Design the white cover of a robot's outer arm, 500 a year. x counts from the elbow axis toward the nose, heights from the arm frame's rim. The frame is 112 mm wide, with a nose of 56 mm radius about the shaft at x = 275 and a flat rear at −49. Posts with M4 threads end at height 13, at x = 7 and 224, y = ±50. A sheet deck at height 159 has M4 nuts at (133, −24) and (−32, ±24); its fittings fill x −24 to 124, y ±27, and stay accessible. The deck's leg runs down the rear, 58 mm wide, its outside at x = −51. A 31 mm conduit rises from the deck at x = 0 and is in place before the cover goes on. Two 40 mm square motors at x = 164, y = ±25 reach up to height 137. On the shaft, a 38 mm collar comes down to height 97. Round the shaft stand a nut bracket, 72 mm along x and 108 mm across with round ends, up to height 38, and on it a sleeve, 68 mm in diameter up to height 41 and 52 up to 45, which narrows to 45 up to 62 and to 36 up to 97, where the collar lands.

The cover must drop over a finished arm, conduit included, so its back is slotted from skirt to roof. The slot is 34 mm wide at the skirt and 52 at the roof: its edges lean 3°, so the mould's halves can shut on each other. Lips 2 mm thick reach in toward the deck's leg, to 0.3 mm from it at the roof.

I mould it in flame-retardant ABS, 3 mm thick with 1° of draft; the neck, recesses and lips then come from one tool. The roof rests on the deck and curves down over the motors toward the nose. A window of 152 × 60 mm frames the fittings. Four recesses bring the wall down onto the posts, so those screws clamp solid metal under 3 mm of plastic.

The neck is 42 mm inside and rises to height 110. The collar therefore sinks 13 mm into it with 2 mm all round, a pinch point I have to accept. While the collar is up, 11 mm stay open round the 20 mm shaft, enough for a finger. So the cover carries a label that warns of crushed hands (ISO 7010, W024), a 25 mm triangle of self-adhesive polyester film. It goes on the steep slope behind the neck, at x = 208 and height 121, where the neck doesn't hide it.

A label stops no hand, so the robot may run only behind a guard. I ask the designer of the robot's cell for one that keeps people out of the arm's whole sweep, 660 mm about the shoulder's axis plus the tool and its load, with a gate that stops the drives when it opens. Whoever teaches the robot inside the guard would still have only the label and the low speed to rely on, so I also ask for a three-position enabling switch on the teaching pendant, which stops the drives when it is let go or clenched. It can still act too late to save a finger in the neck.

The part in CadQuery (millimetres):

```python
"""Cover. The arm frame's rim, from which the brief counts heights, is at z = 292."""

import math
import cadquery as cq


def polar(r, angle, about=(0, 0)):
    return (about[0] + r * math.cos(math.radians(angle)), about[1] + r * math.sin(math.radians(angle)))


def lean(height, angle=1):
    """How far a drafted wall moves over that height."""
    return height * math.tan(math.radians(angle))


LINK_2 = 275
NOSE = (LINK_2, 0)
CLEAR = {3: 3.4, 4: 4.5, 5: 5.5, 6: 6.6, 8: 9}
SHEET = 2
FRAME_FLAT = -49
FRAME_Z = 244
COVER_HALF, COVER_TOP_HALF, COVER_REAR, COVER_CORNER, COVER_WALL, COVER_EDGE = 60, 52, -61, 34, 3, 11
SKIRT_Z, BAND_Z, ROOF_Z, RECESS_Z = 286, 298, 454, 308
BAND_FLAT, BAND_BLEND, FLANK_BLEND = 0.1, 100, 24  # nose and rear stand upright; above the skirt's band the flanks lean in, and meet them in widening blends
ROOF_LINE, ROOF_RADII = [(345, 316), (222, 393), (180, ROOF_Z)], (70, 75)  # the label that warns of crushed hands goes on the steep slope, at x = 208, y = 0
NECK_D, NECK_FOOT_D, NECK_STEP_Z, NECK_Z = 48, 52, 386, 402
RECESS_R, COVER_SCREWS = 10, [(x, y) for x in (7, 224) for y in (-50, 50)]
ROOF_SCREWS = [(133, -24), (-32, -24), (-32, 24)]
ROOF_WINDOW, ROOF_WINDOW_HALF, CONDUIT_SLOT = (-26, 126), 30, 34  # the slot lets the cover pass the conduit
LIP_T, LIP_X = 2, FRAME_FLAT - SHEET - 0.3  # a lip along each edge of the slot reaches in to the deck's leg
SHUT_OFF = 3  # lean of the slot's edges, along which the mould's halves shut on each other
RECESS_EDGE, COVER_FILLET = 2, COVER_WALL / 2  # round the recesses outside; in the corners inside
DECK_Z = ROOF_Z - COVER_WALL


def turned(profile, at=(0, 0)):
    """Revolves a half section of (radius, z) about an upright axis."""
    return cq.Workplane("XZ", origin=(*at, 0)).polyline(profile).close().revolve(360, (0, 0, 0), (0, 1, 0))


def cones(places, d0, z0, d1, z1):
    cone = cq.Solid.makeCone(d0 / 2, d1 / 2, z1 - z0)
    return cq.Workplane("XY", origin=(0, 0, z0)).pushPoints(places).eachpoint(lambda loc: cone.moved(loc), True)


def inset_polygon(points, inset):
    """Moves every side of a counterclockwise polygon inward."""
    corners, moved = [cq.Vector(*p) for p in points], []
    for before, corner, after in zip(corners[-1:] + corners[:-1], corners, corners[1:] + corners[:1]):
        a, b = (corner - before).normalized(), (after - corner).normalized()
        place = corner + (b - a) * (inset / a.cross(b).z)
        moved.append((place.x, place.y))
    return moved


def rounded_polygon(points, rounds):
    """A polygon with some of its corners rounded, given as (corner, radius)."""
    sketch = cq.Sketch().polygon([*points, points[0]])
    for corner, r in rounds:
        sketch = sketch.reset().vertices(cq.selectors.NearestToPointSelector((*corner, 0))).fillet(r)
    return sketch.reset()


def cut_rounded(body, tool, r, above=0):
    """Cuts the tool away and rounds the edges, above that height, where its surface meets the body's."""
    skin, cutter = body.shells().val(), tool.val()

    def on_rim(edge):
        if edge.Center().z <= above:
            return False
        middle = cq.Vertex.makeVertex(*edge.positionAt(0.5).toTuple())
        return cutter.distance(middle) < 0.005 and skin.distance(middle) < 0.005

    return body.cut(tool).edges().filter(on_rim).fillet(r)


def pad_outline(xs, ys, z, r):
    return (
        cq.Sketch()
        .push([(sum(xs) / 2, sum(ys) / 2)])
        .rect(abs(xs[1] - xs[0]), abs(ys[1] - ys[0]))
        .reset()
        .vertices()
        .fillet(r)
        .reset()
        .moved(cq.Location(cq.Vector(0, 0, z)))
    )


def arm_outline(z, half, rear, tip, corner):
    """The outer arm in plan: a round nose and a rear with rounded corners."""
    return (
        cq.Workplane("XY", origin=(0, 0, z))
        .moveTo(rear + corner, -half)
        .lineTo(tip - half, -half)
        .threePointArc((tip, 0), (tip - half, half))
        .lineTo(rear + corner, half)
        .tangentArcPoint((-corner, -corner))
        .lineTo(rear, corner - half)
        .tangentArcPoint((corner, -corner))
        .close()
    )


def recess_outline(z, at, r):
    """A screw recess of the cover in plan: round at the back, flaring toward the side."""
    flare, side = 12, math.copysign(1, at[1])
    a, b = polar(r, flare)
    return (
        cq.Workplane(cq.Plane(origin=(at[0], at[1] + side, z), xDir=(side, 0, 0), normal=(0, 0, 1)))
        .moveTo(-a, -b)
        .threePointArc((0, -r), (a, -b))
        .lineTo(a + lean(20, flare), 20 - b)
        .lineTo(-a - lean(20, flare), 20 - b)
        .close()
    )


def cover_form(inset):
    """The cover's outside, or with an inset the room under it."""
    neck_root, low, high, sunk = 330, SKIRT_Z - inset, ROOF_Z + 2, inset - lean(inset)
    flank = [(COVER_HALF - sunk + lean(1), low - 1), (COVER_HALF - inset - lean(BAND_Z - SKIRT_Z), BAND_Z), (COVER_TOP_HALF - inset, high + 1)]
    form = arm_outline(low, COVER_HALF + BAND_FLAT - sunk, COVER_REAR + sunk, LINK_2 + COVER_HALF - sunk, COVER_CORNER - sunk).extrude(high - low, taper=1)

    band_y = flank[1][0]
    front_view = rounded_polygon(
        flank + [(-y, z) for y, z in flank[::-1]],
        [((y, BAND_Z), BAND_BLEND - inset) for y in (band_y, -band_y)],
    )
    form = form.intersect(cq.Workplane("YZ", origin=(-2 * LINK_2, 0, 0)).placeSketch(front_view).extrude(4 * LINK_2))
    # the upright edges between the flanks and the round nose and rear corners
    form = form.edges().filter(lambda e: e.BoundingBox().zlen > 1 and abs(e.Center().y) > 40).fillet(FLANK_BLEND - inset)

    side_points = inset_polygon([(ROOF_LINE[0][0], FRAME_Z), *ROOF_LINE, (2 * COVER_REAR, ROOF_Z), (2 * COVER_REAR, FRAME_Z)], inset)
    # the first bend is hollow, so its radius grows with the inset
    side_view = rounded_polygon(side_points, zip(side_points[2:4], (ROOF_RADII[0] + inset, ROOF_RADII[1] - inset)))
    form = form.intersect(cq.Workplane("XZ", origin=(0, 2 * COVER_HALF, 0)).placeSketch(side_view).extrude(4 * COVER_HALF))
    form = form.faces().filter(lambda f: f.normalAt().z > 0.3).edges("(not |Y) or <X").fillet(COVER_EDGE - inset)

    r, foot, step = NECK_D / 2 - inset, NECK_FOOT_D / 2 - inset, NECK_STEP_Z - inset
    form = form.union(turned([(0, neck_root), (foot + lean(step - neck_root), neck_root), (foot, step), (r + lean(NECK_Z - step), step), (r, NECK_Z + inset), (0, NECK_Z + inset)], NOSE))
    form = (
        form.edges()
        .filter(lambda e: e.geomType() != "LINE" and e.Center().z < step - 1 and math.hypot(e.Center().x - LINK_2, e.Center().y) < 20)
        .fillet(3 + inset)
    )

    for at in COVER_SCREWS:
        recess = (
            recess_outline(high, at, RECESS_R + inset + lean(ROOF_Z - RECESS_Z))
            .extrude(RECESS_Z - inset - high, taper=1)
            .faces("<Z")
            .edges()
            .fillet(1 + inset)
        )
        form = cut_rounded(form, recess, COVER_FILLET if inset else RECESS_EDGE)
    return form


def back_wedge(half, past, front_lean):
    """A wedge down the back that widens toward the roof; at the skirt it has that half width, and reaches so far past the lips' edge."""
    front, ends = LIP_X - lean(ROOF_Z - SKIRT_Z) + past, []
    for rise in (-2 * COVER_WALL, ROOF_Z + 1 - SKIRT_Z):
        side = half + lean(rise, SHUT_OFF)
        ends.append(pad_outline((2 * COVER_REAR, front + lean(rise, front_lean)), (-side, side), SKIRT_Z + rise, COVER_FILLET))
    return cq.Workplane("XY").placeSketch(*ends).loft(ruled=True)


def cover_slot():
    return back_wedge(CONDUIT_SLOT / 2, LIP_T, SHUT_OFF)


def cover_openings():
    """The window over the deck, its way out to the back, and the screw holes."""
    window = pad_outline(ROOF_WINDOW, (-ROOF_WINDOW_HALF, ROOF_WINDOW_HALF), DECK_Z - 12, 6)
    way_out = pad_outline((COVER_REAR, 0), (-CONDUIT_SLOT / 2, CONDUIT_SLOT / 2), DECK_Z - 2, 2)
    return (
        cq.Workplane("XY")
        .placeSketch(window)
        .extrude(20, taper=1)
        .union(cq.Workplane("XY").placeSketch(way_out).extrude(10, taper=1))
        .union(cones(COVER_SCREWS, CLEAR[4] + 0.8, RECESS_Z - COVER_WALL - 1, CLEAR[4] + 0.5, RECESS_Z + 1))
        .union(cones(ROOF_SCREWS, CLEAR[4] + 0.8, DECK_Z - 1, CLEAR[4] + 0.5, ROOF_Z + 1))
    )


room = (
    cover_form(COVER_WALL)
    .edges()
    .filter(
        lambda e: e.geomType() == "CIRCLE"
        and abs(e.Center().z - (NECK_STEP_Z - COVER_WALL)) < 0.01
        and abs(e.radius() - (NECK_FOOT_D / 2 - COVER_WALL)) < 0.01
    )
    .fillet(COVER_FILLET)
)
room = cut_rounded(room, back_wedge(CONDUIT_SLOT / 2 + LIP_T, 0, 1), LIP_T / 2, above=SKIRT_Z)

cover = cover_form(0)
for hollow in (room, cover_slot(), cover_openings()):
    cover = cover.cut(hollow)

result = cover
```
